Inside a 2 x 2 plug shell, 100,000 a year, this piece spreads the four cores of a flat lead from 1.4 to 2.8 mm pitch and holds four bronze contacts that each press sideways with 1.5 N. From the shell's centre and lower rim, the room is 12.7 mm square and narrows upward by 0.6 degrees, the roof's underside is at 5.4 for x below 0.15, windows 3 by 1.5 lie in both side walls at x ±3.3 from 3.3 up, and a roof rib 1 thick and 5.6 wide hangs down to 3.3 at x -3.9, where the 1.4 mm thick lead is to be clamped. The lead enters through a notch in the end wall at -x, 6.1 wide at the rim and 4.9 high, which this piece shuts under the lead. Each contact has a fork of 0.35 strip at x 2.9, 2.08 wide over its barbs, pressed down to 2.9, a bridge with its top at 8.4 and a leg near x 5 that swings 0.65 and reaches below; the studs underneath, 4.8 across and 1.8 high, stand at x -4.

Most of this piece is a comb, which pulls straight out of a simple two-plate mould in ABS.

The floor is 1.4 mm thick. Four slots as wide as a core part the lead, and the outer ones open toward it so the cores fan out. Grooves of 0.32 by 2.0 mm grip the 0.35 mm forks and their barbs. Channels 1.8 mm wide let the legs swing and leave 1 mm walls between contacts.

A slot 3.1 mm long takes the roof's rib. It leaves 1.05 mm on each side, so the 1.4 mm lead is pinched twice.

Rails stop against the roof, and barbs 0.25 mm high snap into the windows, spreading each wall by 0.2 mm.

Underneath, a rib at x -1.66 leaves about 4.7 mm to the shell's end wall for studs of 4.8, so the plug holds by 0.1 mm in that direction.

CAD program (CadQuery, mm):

```python
"""Plug carrier. Floor of the plug, with the comb that parts the cores, carries the contacts and forms the bar."""

import math
import cadquery as cq

DRAFT = 0.6
GAP = 0.1
EDGE_BREAK = 0.2
BARB_LAND = 0.3
LATCH_PLAY = 0.15
PIN_PRESS = 0.03
CABLE_WAY_W = 6
CORE_D = 1.4
RIBBON_SQUEEZE = 0.35
PLUG_W, PLUG_H, PLUG_WALL, PLUG_ROOF = 15.8, 6.4, 1.55, 1  # the walls grip a pair of studs by 0.1
PLUG_WINDOW_X, PLUG_WINDOW_L, PLUG_WINDOW_Z = 3.3, 3, (3.3, 4.8)
BAR_X, BAR_H = 0.2, 2
CARRIER_Z, CARRIER_PLAY = (2.2, 3.6), 0.05
CARRIER_END = PLUG_W / 2 - PLUG_WALL - CARRIER_Z[1] * math.tan(math.radians(DRAFT))  # it bears on the shell's end wall
CARRIER_HALF = CARRIER_END - CARRIER_PLAY
CARRIER_RAIL, PLUG_BARB = 1.1, 0.25  # the barbs spread each wall by 0.2
PLUG_CATCH_Z = PLUG_WINDOW_Z[0] + GAP
CLUTCH_RIB_X, CLUTCH_RIB_Z = (-1.66, -0.4), 0.9  # presses the studs below against the end wall
LOOP_X = -3.9
LOOP_RIB_T = 1
LOOP_SLOT = LOOP_RIB_T + 2 * (CORE_D - RIBBON_SQUEEZE)
CORE_SLOT, FAN_L, FAN_W = CORE_D, 1.4, 0.5  # the outer slots open toward the ribbon
CONTACT_T = 0.35
CONTACT_PITCH = 2 * CORE_D
FORK_X = 2.9
FORK_Z = (2.9, 7.2)
FORK_GROOVE_W = 2
CHANNEL_X, CHANNEL_W = 4.2, 1.8  # in which the leg moves; its width at the top
CONTACTS_Y = [(k - 1.5) * CONTACT_PITCH for k in range(4)]


def level(z):
    return cq.Workplane("XY", origin=(0, 0, z))


def rectangle(x0, x1, y0, y1):
    return [(x0, y0), (x1, y0), (x1, y1), (x0, y1)]


def block(x0, x1, y0, y1, z0, z1):
    return level(z0).polyline(rectangle(x0, x1, y0, y1)).close().extrude(z1 - z0)


def leg_channels():
    top = PLUG_H + BAR_H
    channels = cq.Workplane("XY")
    for x, floor in ((FORK_X, FORK_Z[1]), (CHANNEL_X, CARRIER_Z[0])):
        channels = channels.union(
            level(top)
            .pushPoints([((x + PLUG_W / 2) / 2, y) for y in CONTACTS_Y])
            .rect(PLUG_W / 2 - x, CHANNEL_W)
            .extrude(floor - top, taper=DRAFT)
        )
    return channels


def fork_grooves():
    return (
        level(FORK_Z[0])
        .pushPoints([(FORK_X, y) for y in CONTACTS_Y])
        .rect(CONTACT_T - PIN_PRESS, FORK_GROOVE_W)
        .extrude(PLUG_H + BAR_H - FORK_Z[0])
    )


def comb(z0, z1):
    edge = CONTACTS_Y[-1] - CORE_SLOT / 2
    inner = CONTACTS_Y[-2] + CORE_SLOT / 2
    middle = CONTACTS_Y[-2] - CORE_SLOT / 2
    side_teeth = (
        level(z0)
        .polyline(rectangle(BAR_X, CARRIER_END, edge + CORE_SLOT, CARRIER_HALF))
        .close()
        .polyline([
            (BAR_X, inner),
            (CARRIER_END, inner),
            (CARRIER_END, edge),
            (BAR_X + FAN_L, edge),
            (BAR_X, edge - FAN_W),
        ])
        .close()
        .extrude(z1 - z0, taper=DRAFT)
    )
    middle_tooth = (
        level(z0)
        .polyline(rectangle(BAR_X, CARRIER_END, -middle, middle))
        .close()
        .extrude(z1 - z0, taper=DRAFT)
    )
    return side_teeth.mirror("XZ", union=True).union(middle_tooth)


(under, floor), top, roof = CARRIER_Z, PLUG_H + BAR_H, PLUG_H - PLUG_ROOF

carrier = block(-CARRIER_HALF, CARRIER_END, -CARRIER_HALF, CARRIER_HALF, under, floor)
# its edges pinch the ribbon against both sides of the roof's rib
carrier = carrier.cut(level(under).center(LOOP_X, 0).rect(LOOP_SLOT, CABLE_WAY_W).extrude(floor - under))
carrier = carrier.union(comb(floor, top))

# rails that stop against the roof, and their barbs
rails = (
    level(floor)
    .pushPoints([(0, CARRIER_HALF - CARRIER_RAIL / 2), (0, CARRIER_RAIL / 2 - CARRIER_HALF)])
    .rect(2 * (PLUG_WINDOW_X + PLUG_WINDOW_L / 2), CARRIER_RAIL)
    .extrude(roof - floor)
)
carrier = carrier.union(rails)
for x in (-PLUG_WINDOW_X, PLUG_WINDOW_X):
    barb = (
        cq.Workplane("YZ", origin=(x, 0, 0))
        .polyline([
            (CARRIER_HALF, PLUG_CATCH_Z),
            (CARRIER_HALF + PLUG_BARB, PLUG_CATCH_Z),
            (CARRIER_HALF + PLUG_BARB, PLUG_CATCH_Z + BARB_LAND),
            (CARRIER_HALF, PLUG_WINDOW_Z[1] - GAP),
        ])
        .close()
        .extrude(PLUG_WINDOW_L / 2 - 2 * GAP, both=True)
    )
    carrier = carrier.union(barb).union(barb.mirror("XZ"))

# tab that shuts the shell's notch under the ribbon
tab_x, tab_y = GAP - PLUG_W / 2, CABLE_WAY_W / 2 - GAP
carrier = carrier.union(block(tab_x, -CARRIER_HALF, -tab_y, tab_y, under, floor))
carrier = carrier.union(block(tab_x, PLUG_WALL - PLUG_W / 2, -tab_y, tab_y, LATCH_PLAY, under))

# rib that grips the studs below
rib = (
    block(*CLUTCH_RIB_X, -CARRIER_HALF, CARRIER_HALF, CLUTCH_RIB_Z, under)
    .faces("<Z")
    .edges("|Y")
    .chamfer(EDGE_BREAK)
)
carrier = carrier.union(rib)

# for each contact a groove that holds its fork, and a channel for its bridge and leg
carrier = carrier.cut(fork_grooves()).cut(leg_channels())

result = carrier
```
